A robot's forearm rolls on the elbow and holds the wrist, which bends ±120° with up to 9 N m. The datum is the wrist's centre, x forward along the roll axis. Behind, the roll gear's output face is at x -135.5, with a 54 mm rim, twelve M3 threads on a 40 mm circle and cables through its middle; it gives up to 20 N m. The fixed elbow ends at x -123.5. The wrist is 63 mm wide over its bearings and 65 mm over a gear ring at x 47 to 59.5, and its cover reaches back to x -62 with a fin that is 15 mm high there. Each wrist bearing is carried by a sleeve with a 44 mm journal and a 62 mm flange, which seats at y ±39 on six M3 screws. The left flange is notched in front for a zeroing pin, 31 mm from the bend axis. The bend motor, 28 mm across and 68 mm long, lies crosswise at x -86, z -21 with its face at y -39. A block with a D-sub socket and air ports sits on top at z 43.5, centred at x -103.5, y 18.5. Quantity: 1,000 a year.

Holding the wrist on both sides calls for a fork, and the motor and the sockets' wiring fill its root. Sand casting in A356 forms it with one core for the fork's gap and one for the motor room. It is then machined from five sides.

The gap is 67 mm wide, 2 mm clear of the wrist's bearings on each side, and 1 mm clear of its gear ring, which dips between the arms near full bend. Its root lies at x -65, with 27 mm corners to keep the arms stiff. The cover's fin sweeps a radius of √(62² + 7.5²) = 62.5 mm, so it passes the root by 2.5 mm, and the plug in it, which stands 1 mm proud, by 1.5 mm. Outside, each arm has a shallow pocket for belt or cables, with a rim at y ±47.

A neck 60 mm across reaches back to the gear's output. Its twelve screws are driven from the front, through a 47 mm way in the fork's root that is afterwards plugged with a 4 mm disc in a seat 3 mm deep. The way clears the screw heads, which reach 45.5 mm across.

CAD program (CadQuery, mm):

```python
"""Forearm."""

import math
import cadquery as cq

FOREARM = 210
LEFT, RIGHT = 1, -1
DRAFT, STOCK, CAST_WALL, RIM_WALL, CAST_FILLET = 1.5, 1.5, 4.5, 3.5, 2.5  # castings
LEAD_IN = 0.5
PITCH = {2: 0.4, 2.5: 0.45, 3: 0.5, 4: 0.7, 5: 0.8, 6: 1}
CLEAR = {2.5: 2.9, 3: 3.4, 4: 4.5, 5: 5.5, 6: 6.6}
POINT, RUN_OUT = 140, 2  # drill point; pitches drilled beyond a blind thread
GAUGE_PIN = 4  # the roll (J4) and the bend (J5) are each zeroed with a pin through both links


def top(z, x=0, y=0):
    return cq.Location((x, y, z))


def front(x, y=0, z=0):
    return cq.Location(cq.Plane((x, y, z), (0, 1, 0), (1, 0, 0)))


def back(x, y=0, z=0):
    return cq.Location(cq.Plane((x, y, z), (0, 1, 0), (-1, 0, 0)))


def side(hand, y, x=0, z=0):
    return cq.Location(cq.Plane((x, hand * y, z), (1, 0, 0), (0, hand, 0)))


def turned(angle):
    return cq.Location((0, 0, 0), (0, 0, 1), angle)


def ring(at, pcd, count, start=0):
    return [at * turned(start + 360 * k / count) * top(0, pcd / 2) for k in range(count)]


def grid(at, dx):
    return [at * top(0, x) for x in (-dx / 2, dx / 2)]


def placed(tool, places):
    return cq.Workplane().newObject([tool.val().moved(at) for at in places])


def spun(points):
    return cq.Workplane("XZ").polyline(points).close().revolve(360, (0, 0, 0), (0, 1, 0))


def holes(at, d, depth, kind="drill", blind=False):
    """Holes from their mouths down: kind is drill, tap or ream."""
    end = [(0, -depth)]
    if blind:
        core = (d - PITCH[d] if kind == "tap" else round(d - 0.2, 1)) / 2
        drilled = depth + (RUN_OUT * PITCH[d] if kind == "tap" else 1)
        tip = drilled + core / math.tan(math.radians(POINT / 2))
        end = [(core, -depth), (core, -drilled), (0, -tip)]
    return placed(spun([(0, 0), (d / 2, 0), (d / 2, -depth), *end]), at)


def seat(at, d, height, fit=False):
    """A round recess from its floor up; a fit is bored to H7 and has a lead-in."""
    r, h = d / 2, height
    mouth = [(r, h - LEAD_IN), (r + LEAD_IN, h)] if fit else [(r, h)]
    return placed(spun([(0, 0), (r, 0), *mouth, (0, h)]), at)


def pocket(at, length, width, height, radius=0):
    """A rectangular cut from its floor up; without a corner radius it faces all that lies in it."""
    cut = cq.Workplane("XY").rect(length, width).extrude(height)
    if radius:
        cut = cut.edges("|Z").fillet(radius)
    return placed(cut, at)


def groove(at, radius, width, height):
    """A ring from its floor up."""
    cut = cq.Workplane("XY").circle(radius + width / 2).circle(radius - width / 2).extrude(height)
    return placed(cut, at)


def rod(at, d, z0, z1, d1=None):
    """A cylinder, or a cone from d to d1, along z of a place."""
    foot, up = cq.Vector(0, 0, z0), cq.Vector(0, 0, 1)
    if d1:
        body = cq.Solid.makeCone(d / 2, d1 / 2, z1 - z0, foot, up)
    else:
        body = cq.Solid.makeCylinder(d / 2, z1 - z0, foot, up)
    return cq.Workplane(obj=body.moved(at))


def wedge(x0, x1, z0, z1, half=100):
    """A rectangle in x and z, drawn to both sides of the parting y = 0 with draft."""
    return (
        cq.Workplane("XZ")
        .polyline([(x0, z0), (x1, z0), (x1, z1), (x0, z1)])
        .close()
        .extrude(half, taper=DRAFT)
        .mirror("XZ", union=True)
    )


def slope(length):
    return length * math.tan(math.radians(DRAFT))


def outline(chain, inset=0.0, y=0.0):
    """Tangent arcs, anticlockwise in x and z: circles (x, z, radius) in turn with the radii that blend them."""
    circles = []
    for k, item in enumerate(chain):
        if isinstance(item, tuple):
            circles.append((cq.Vector(item[0], item[1], 0), item[2]))
            continue
        (xa, za, ra), (xb, zb, rb) = chain[k - 1], chain[(k + 1) % len(chain)]
        span, a, b = cq.Vector(xb - xa, zb - za, 0), item - ra, item - rb
        way, along = span.normalized(), (a * a - b * b + span.Length ** 2) / (2 * span.Length)
        aside = math.sqrt(a * a - along * along)
        circles.append((cq.Vector(xa, za, 0) + way * along + cq.Vector(-way.y, way.x, 0) * aside, item))
    touch = [c + (d - c) * (r / (r - s)) for (c, r), (d, s) in zip(circles, circles[1:] + circles[:1])]
    arcs = []
    for k, (c, r) in enumerate(circles):
        a, b = (math.atan2((p - c).y, (p - c).x) for p in (touch[k - 1], touch[k]))
        turn = (b - a) % math.tau
        arcs.append(cq.Edge.makeThreePointArc(*[
            cq.Vector(c.x + (r - inset) * math.cos(t), y, c.y + (r - inset) * math.sin(t))
            for t in (a, a + turn / 2, a + turn)
        ]))
    return cq.Wire.assembleEdges(arcs)


def lofted(chain, *rows):
    """A smooth body across y through rows (y, inset) of one outline."""
    return cq.Workplane(obj=cq.Solid.makeLoft([outline(chain, inset, y) for y, inset in rows]))


def crowned(chain, half, crown, reach, inset=0):
    """An outline that falls by crown at half to each side, carried on to reach."""
    fall = inset + crown * (reach / half) ** 2
    return lofted(chain, (-reach, fall), (0, inset), (reach, fall))


SERVO_30_D = 28
UNIT_17_OUT_Z, UNIT_17_OUT_D, UNIT_17_OUT_PCD, UNIT_17_OUT_COUNT = 20, 54, 40, 12
OUTPUT_PILOT = 1.2
BELT_PITCH = 3
BELT_5_CENTRES = (77 - 18) * BELT_PITCH / 2  # 77 teeth over two pulleys of 18
TAKE_UP = 3
TUBE_4_D = 18
COLLAR_D = 29
COLLAR_T = 2
PIVOT_D = 44
PIVOT_FLANGE = 62
PIVOT_PCD = 54
GAUGE_R = 31
TAIL, TAIL_R, NOSE_R, BEAM_R = 101, 36.5, 41.5, 1450
BEAM_HALF = 47
BEAM_CROWN = 3
SEAM, SEAM_GAP = 86.5, 1.5
J4_SEAT = 54.5
J4_STOP_X = 80
J4_STOP_Z = 12
J4_STOP_R = 36.2
FORE_BEAM = [(0, 0, NOSE_R), BEAM_R, (TAIL_R - TAIL - FOREARM, 0, TAIL_R), BEAM_R]
FORE_END, FORK_ROOT, FORK_R = SEAM + SEAM_GAP - FOREARM, -65, 27
FORK_IN = 33.5
FORK_PAD = 39
FORE_SCREWS = [(-24, 34.5), (-24, -34.5), (-116, 0)]
NECK_X, NECK_D, NECK_WALL, ACCESS_D = J4_SEAT + UNIT_17_OUT_Z - FOREARM, 60, 6, 47
NECK_FLOOR = front(NECK_X + NECK_WALL)
J5_BELT_AT = side(RIGHT, FORK_PAD) * turned(194)
J5_MOTOR = J5_BELT_AT * top(0, BELT_5_CENTRES)
J5_PLATE_SLOTS = grid(top(0, 0, -21), 14)
BLOCK_SIZE = (36, 36, 6.5)
BLOCK_EAR = (6, 31, 2)
D_SUB_BACK = (19.2, 10.7, 4.5)
D_SUB_SCREWS = 25
BLOCK = top(43.5, -103.5, 18.5)
TOOL_SOCKET = top(0, 0, -10)
BLOCK_SCREWS = grid(TOOL_SOCKET, D_SUB_SCREWS) + grid(top(0, 0, 6), D_SUB_SCREWS + 2)
FORE_CLIP, FORE_EARTH = side(LEFT, FORK_PAD, -44, 9), side(LEFT, 44, -46, -20)
FORE_ROLLER = back(FORE_END, -math.sqrt(J4_STOP_R ** 2 - J4_STOP_Z ** 2), -J4_STOP_Z)


def fork_gap(grow=0, reach=60):
    return (
        cq.Workplane("XY")
        .box(160 + 2 * grow, 2 * (FORK_IN + grow), 2 * reach)
        .edges("|Z")
        .fillet(FORK_R + grow)
        .translate((FORK_ROOT + 80, 0, 0))
    )


def forearm_skin():
    high, floor = BEAM_HALF + STOCK, FORK_PAD + STOCK
    neck = rod(front(FORE_END), NECK_D + 2 * STOCK, -20, 0).intersect(
        wedge(NECK_X - OUTPUT_PILOT - STOCK - slope(NECK_D / 2), 99, -99, 99)
    )
    skin = (
        crowned(FORE_BEAM, BEAM_HALF, BEAM_CROWN, high)
        .intersect(wedge(FORE_END - STOCK - slope(high), 99, -99, 99))
        .union(neck)
    )

    # belt or cable pocket, less the bosses
    end_wall = front(FORE_END + CAST_WALL, floor) * cq.Location((0, 0, 0), (0, 1, 0), DRAFT)
    hollow = (
        lofted(
            FORE_BEAM,
            (floor, BEAM_CROWN + RIM_WALL + slope(high - floor)),
            (high + 1, BEAM_CROWN + RIM_WALL),
        )
        .edges("<Y")
        .fillet(CAST_FILLET)
        .intersect(cq.Workplane(cq.Plane(end_wall)).rect(200, 200).extrude(300))
    )
    for x, z in FORE_SCREWS:
        if z:
            at, angle = side(LEFT, floor, x, z + math.copysign(5, z)), 90
        else:
            at, angle = side(LEFT, floor, x - 5, z), 0
        hollow = hollow.cut(cq.Workplane(cq.Plane(at)).slot2D(20, 10, angle).extrude(12, taper=DRAFT))

    return skin.cut(hollow).cut(hollow.mirror("XZ")).union(rod(FORE_EARTH, 11, -4, STOCK, 10))


def forearm_room(reach=6):
    x0, x1 = FORE_END + CAST_WALL + 0.5, FORK_ROOT + 7
    limits = cq.Workplane("XY").box(x1 - x0, 99 + FORK_IN, 38 + 99, centered=False).translate((x0, -FORK_IN, -99))
    motor = (
        cq.Workplane(cq.Plane(J5_MOTOR * top(-8, -TAKE_UP / 2 + 0.5)))
        .slot2D(TAKE_UP - 1 + SERVO_30_D + 2, SERVO_30_D + 2)
        .extrude(16 + reach)
    )
    return (
        crowned(FORE_BEAM, FORK_PAD, BEAM_CROWN, BEAM_HALF + reach, CAST_WALL - 0.5)
        .intersect(limits)
        .cut(fork_gap(4))
        .cut(rod(side(LEFT, 35, *FORE_SCREWS[2]), 11, 0, 60))
        .cut(rod(FORE_ROLLER, 11, -15, 0))
        .union(motor)
    )


forearm = forearm_skin().cut(fork_gap()).cut(forearm_room())

# rims, pivots and J5 zeroing
pivot_threads = ring(side(LEFT, FORK_PAD), PIVOT_PCD, 6, 30) + ring(side(RIGHT, FORK_PAD), PIVOT_PCD, 6)
j5_zero = [side(LEFT, FORK_PAD, GAUGE_R)]
forearm = (
    forearm
    .cut(pocket([side(hand, BEAM_HALF, -42) for hand in (LEFT, RIGHT)], 172, 96, STOCK))
    .cut(seat([side(hand, FORK_PAD) for hand in (LEFT, RIGHT)], PIVOT_FLANGE + 2, STOCK))
    .cut(seat([side(hand, FORK_IN) for hand in (LEFT, RIGHT)], PIVOT_D, FORK_PAD - FORK_IN, True))
    .cut(holes(pivot_threads, 3, FORK_PAD - FORK_IN, "tap"))
    .cut(seat(j5_zero, 6, 3))
    .cut(holes(j5_zero, GAUGE_PIN, FORK_PAD - FORK_IN, "ream"))
)

# earth, covers, motor plate and clip
cover_threads = [side(hand, BEAM_HALF, x, z) for hand in (LEFT, RIGHT) for x, z in FORE_SCREWS]
forearm = (
    forearm
    .cut(seat([FORE_EARTH], 14, STOCK))
    .cut(holes([FORE_EARTH], 4, 8, "tap", True))
    .cut(holes(cover_threads, 4, 8, "tap", True))
    .cut(pocket([J5_MOTOR * top(0, 0, -7.5)], 33, 41, STOCK, 5))
    .cut(holes([J5_MOTOR * at for at in J5_PLATE_SLOTS], 3, FORK_PAD - FORK_IN, "tap"))
    .cut(pocket([FORE_CLIP * top(0, 0, 4)], 13, 22, STOCK, 5))
    .cut(holes([FORE_CLIP], 4, 8, "tap"))
)

# neck, seam and J4 output
output_screws = ring(back(NECK_X), UNIT_17_OUT_PCD, UNIT_17_OUT_COUNT, 180 / UNIT_17_OUT_COUNT)
forearm = (
    forearm
    .cut(seat([back(NECK_X - OUTPUT_PILOT)], NECK_D + 8, 4))
    .cut(groove([back(FORE_END)], NECK_D / 2 + 22, 44, FORE_END - NECK_X + OUTPUT_PILOT))
    .cut(holes([FORE_ROLLER], 5, 10.5, "tap", True))
    .cut(holes([side(RIGHT, NECK_D / 2, J4_STOP_X - FOREARM)], GAUGE_PIN, 3.5, "ream", True))
    .cut(seat([back(NECK_X)], UNIT_17_OUT_D, OUTPUT_PILOT, True))
    .cut(holes(output_screws, CLEAR[3], NECK_WALL))
    .cut(holes([back(NECK_X)], TUBE_4_D, NECK_WALL, "ream"))
    .cut(seat([back(NECK_X + COLLAR_T)], COLLAR_D + 0.4, COLLAR_T))
    .cut(seat([NECK_FLOOR], ACCESS_D, 74))
    .cut(seat([front(FORK_ROOT - 3)], ACCESS_D + 2, 12))
)

# connector block
forearm = (
    forearm
    .cut(pocket(
        [BLOCK * top(0, BLOCK_EAR[0] / 2 - 4, 4)],
        BLOCK_SIZE[0] + BLOCK_EAR[0] + 9, BLOCK_SIZE[1] + 9, 3, 3,
    ))
    .cut(pocket([BLOCK * top(-7)], D_SUB_BACK[0] + 0.6, 33, 7, 3.1))
    .cut(holes([BLOCK * at for at in BLOCK_SCREWS], 2.5, 7, "tap", True))
)

result = forearm
```
